This part closes one side of a robot's wrist, holds a reducer inside it and carries the wrist's support bearing outside. Datum: the machined face of the wrist's ear, outward positive.

The ear is 102 mm across, with an 84 mm bore and six M3 threads on a 93 mm circle. The reducer is 80 mm across, and its back is flush with the datum. Eight M3 screws come through it from inside, on a 73 mm circle, and reach 5 mm past the datum. The bearing, 40 × 52 × 7, starts at the datum, against the reducer's back. A fork beam passes at 8 mm.

All three must share one axis. Peak loads are 0.9 kN radially on the bearing and 22 N·m from the reducer. Grease lies inside. We build 300 wrists a year.

Three diameters must agree, so the part is turned with both registers and the bearing bore in one chucking. 6061-T6 is light at the arm's end and strong enough; it is anodised.

The plate is 7.3 mm thick. That covers the 7 mm bearing and leaves 0.7 mm to the beam. A rim 3 mm long reaches inward: 83.96 mm outside centres it in the ear, and 80 mm inside centres the reducer. The bearing is pressed into 51.98 mm.

There is no room for screw heads, so the six outer holes are counterbored 3.3 mm for M3 heads, with 4 mm left under them. The torque puts only 22 / (6 × 0.0465) = 79 N sideways on each, and the rim carries the radial load. The eight inner holes are tapped right through, since the reducer's screws come from behind. Threadlocker seals these threads, liquid gasket seals the plate on the ear, and the bearing is a sealed one, so the grease stays in.

The part in CadQuery (millimetres):

```python
"""Ear cap. The datum, the ear's machined face, lies at z = 57, and outward is +z."""

import cadquery as cq

CLEAR = {3: 3.4}
SLIP = 0.04  # comes off a spigot
TIGHT = 0.02  # interference of a bearing's ring
J6_REDUCER_CIRCLE = 73
J6_REDUCER_COUNT = 8
EAR_RIGHT = -57
EAR_CIRCLE = 93
EAR_CAP_FACE = 64.3

# Flange, bored for the bearing
flange = (
    cq.Workplane("XY", origin=(0, 0, -EAR_RIGHT))
    .circle(102 / 2)
    .circle((52 - TIGHT) / 2)
    .extrude(EAR_CAP_FACE + EAR_RIGHT)
)
flange = flange.faces(">Z").edges(cq.selectors.RadiusNthSelector(-1)).chamfer(0.5)
flange = flange.faces(">Z").edges(cq.selectors.RadiusNthSelector(0)).chamfer(0.3)

# Spigot
spigot = (
    cq.Workplane("XY", origin=(0, 0, 54))
    .circle((84 - SLIP) / 2)
    .circle(80 / 2)
    .extrude(-EAR_RIGHT - 54)
)
spigot = spigot.faces("<Z").edges(cq.selectors.RadiusNthSelector(-1)).chamfer(0.5)
spigot = spigot.faces("<Z").edges(cq.selectors.RadiusNthSelector(0)).chamfer(0.3)

result = flange.union(spigot)

# Spotfaced screw holes into the ear, and the taps for the J6 case
result = (
    result.copyWorkplane(cq.Workplane("XY", origin=(0, 0, EAR_CAP_FACE)))
    .polarArray(EAR_CIRCLE / 2, 30, 360, 6)
    .cboreHole(CLEAR[3], 6, 3.3)
)
result = (
    result.copyWorkplane(cq.Workplane("XY", origin=(0, 0, EAR_CAP_FACE)))
    .polarArray(J6_REDUCER_CIRCLE / 2, 0, 360, J6_REDUCER_COUNT)
    .hole(3)
)
```
